This is the end of a robot arm, where customers bolt their grippers: 5,000 a year. Distances are behind the tool face, which follows ISO 9409-1-50-4-M6.

All load goes into the hub of a force sensor, and no other metal may touch. The hub is 35.9 mm across and ends at 15.05 mm. It has six 4.5 mm holes on a 26 mm circle and a 4 mm dowel hole on the same circle, in line with the tool face's pin hole. From 17.55 mm back the sensor's body is 83 mm across. At 45.55 mm it carries an O-ring of 1.5 mm cord in a groove with an 81.6 mm floor, to be squeezed by a fifth. At 49.55 mm the body widens to a metal collar 88.2 mm across, which carries the wrist's rubber ring. The ring's soft lip reaches 0.5 mm further toward the tool face.

An M8 socket with an M12 × 0.5 shank and a 14 mm collar points outward at 35.55 mm, on the pin hole's side. Its shank reaches 11 mm inward, through a 14 mm hole in the sensor's body.

Peak load is 54 N m in any direction, with a 12.5 kg payload. IP54.

The sensor reads true only if the load has one way in, so this is a cup whose metal touches it at the hub alone. Its 84 mm bore leaves 0.5 mm round the sensor's body and gives the O-ring its squeeze. The floor stays 1 mm clear of the body, except in a 1.5 mm deep recess that centres the hub.

Nearly every face is round, so the part is turned from 6061-T6, drilled and anodised.

Six M4 screws at about 4 kN each hold 6 × 4000 × 0.15 × 0.013 = 47 N m by friction. A dowel takes the rest of the 54 N m. Between hub and tool recess the web is 8.85 mm thick, so the M4 holes stop 2 mm short of breaking through. The four M6 threads for grippers are 9 mm deep, one and a half diameters.

The wall is 3 mm, 90 mm across outside. A 0.8 mm spot face seats the socket and leaves 2.2 mm, over four turns of its fine thread. The rim ends 0.3 mm before the sensor's collar, so metal stays clear of metal there too. Only the rubber ring's lip bears on the rim, bent by 0.2 mm.

The model, in CadQuery:

```python
"""Tool flange. The tool face lies at z = -116.55 and looks toward -z; the pin hole and the socket lie toward +x."""

import cadquery as cq

TOOL_LENGTH = 116.55
LEAD = 0.5  # lead-in chamfer
PITCH = {4: 0.7, 6: 1}
TOOL_R, TOOL_WALL, TOOL_CHAMFER, TOOL_STEP = 45, 3, 3, 6.5
ISO_SPIGOT, ISO_CIRCLE, ISO_RECESS, ISO_DEEP = 63, 50, 31.5, 6.2  # ISO 9409-1-50-4-M6
TOOL_SOCKET_Z = -81
TOOL_SOCKET_FACE = 44.2
TOOL_SOCKET_THREAD = 12
TOOL_SOCKET_COLLAR = (14, 1.5)
TOOL_FLOOR = -100
SENSOR_HUB = 18
HUB_BOLT_R = 13
DOWEL_D = 4
SMALL_OUT = 62  # to the middle of the flat ring at the output
SMALL_BAND = 10

face, back, bore = -TOOL_LENGTH, -SMALL_OUT - SMALL_BAND / 2 - 0.3, TOOL_R - TOOL_WALL
hub_floor = TOOL_FLOOR - 1.5

tool_profile = [
    (0, face + ISO_DEEP),
    (ISO_RECESS / 2, face + ISO_DEEP),
    (ISO_RECESS / 2, face + LEAD),
    (ISO_RECESS / 2 + LEAD, face),
    (ISO_SPIGOT / 2 - 1, face),
    (ISO_SPIGOT / 2, face + 1),
    (ISO_SPIGOT / 2, face + TOOL_STEP),
    (TOOL_R - TOOL_CHAMFER, face + TOOL_STEP),
    (TOOL_R, face + TOOL_STEP + TOOL_CHAMFER),
    (TOOL_R, back),
    (bore + LEAD, back),
    (bore, back - LEAD),
    (bore, TOOL_FLOOR),
    (SENSOR_HUB + 0.3, TOOL_FLOOR),
    (SENSOR_HUB, TOOL_FLOOR - 0.3),
    (SENSOR_HUB, hub_floor),
    (0, hub_floor),
]

tool_face = cq.Workplane(cq.Plane(origin=(0, 0, face), xDir=(1, 0, 0), normal=(0, 0, -1)))
tool_hub = cq.Workplane("XY", origin=(0, 0, hub_floor))
tool_socket = cq.Workplane("YZ", origin=(TOOL_R, 0, TOOL_SOCKET_Z))

flange = cq.Workplane("XZ").polyline(tool_profile).close().revolve(360, (0, 0, 0), (0, 1, 0))

# tool face: four M6 threads and the pin hole
flange = (
    flange.copyWorkplane(tool_face)
    .polarArray(ISO_CIRCLE / 2, 45, 360, 4)
    .cskHole(6 - PITCH[6], 7.5, 90, depth=11)
    .copyWorkplane(tool_face)
    .polarArray(ISO_CIRCLE / 2, 45, 360, 4)
    .hole(6, 9)
    .copyWorkplane(tool_face)
    .pushPoints([(ISO_CIRCLE / 2, 0)])
    .cskHole(6, 7, 90, depth=ISO_DEEP)
)

# sensor hub: six M4 threads and the dowel hole
flange = (
    flange.copyWorkplane(tool_hub)
    .polarArray(HUB_BOLT_R, 30, 360, 6)
    .hole(4 - PITCH[4], 6.8)
    .copyWorkplane(tool_hub)
    .polarArray(HUB_BOLT_R, 30, 360, 6)
    .hole(4, 5.7)
    .copyWorkplane(tool_hub)
    .pushPoints([(HUB_BOLT_R, 0)])
    .hole(DOWEL_D, DOWEL_D + 0.5)
)

# socket, through the wall
flange = (
    flange.copyWorkplane(tool_socket)
    .pushPoints([(0, 0)])
    .cboreHole(TOOL_SOCKET_THREAD, TOOL_SOCKET_COLLAR[0] + 1, TOOL_R - TOOL_SOCKET_FACE, depth=6)
)

result = flange
```
